The sloping display of a treatment cart needs support from the frame, so that a hand leaning on the screen doesn't load the thin plastic shell. Two steel posts, 30 mm wide and 20 mm deep, end 670 mm above the floor with their middles 156 mm to each side of the cart's centreline; the part is welded across their tops and carries two plastic pillars, 25 mm in diameter, which stand in line with the posts' middles, 97 mm to each side of the centreline, and are held by M5 screws from below. The pillars are already bonded to the display, so their places vary a little; one of them may take 150 N downward, the side panels' inner faces lie 171 mm from the centreline, and 200 are needed a year.

A flat bar across the two posts is enough. It is laser-cut from 5 mm S235, 332 × 30 mm, and powder-coated with the frame once it is welded.

The bar is 10 mm deeper than the posts and ends 5 mm short of their outer faces. That leaves a ledge for the weld on each side and keeps the ends away from the side panels.

With 150 N on one pillar, 44 mm from the post's inner face on a span of 282 mm, the moment is 150 × 44 × 238 / 282 = 5,570 N mm. At the screw hole the section modulus is 23.4 × 25 / 6 = 97.5 mm³, so the stress is 57 MPa. The bar sinks about 0.3 mm there.

The two holes are 6.6 mm for M5 screws. This gives 0.8 mm of play each way, so the screws find pillars that were bonded slightly off their place.

CAD program (CadQuery, mm):

```python
"""Pod rail. Its underside lies on z = 0, which is the posts' tops, 670 above the floor; x = 0 is the cart's centreline, and y = 0 runs through the posts' middles."""

import cadquery as cq

RAIL = (332, 30, 5)
POD_POSTS = (-97, 97)
CLEAR = {2.5: 2.9, 3: 3.4, 4: 4.5, 5: 5.5, 6: 6.6, 8: 9}

result = (
    cq.Workplane("XY")
    .box(*RAIL, centered=(True, True, False))
    .edges("|Z")
    .fillet(3)
    .faces(">Z")
    .workplane(origin=(0, 0, 0))
    .pushPoints([(x, 0) for x in POD_POSTS])
    .hole(CLEAR[6])
)
```
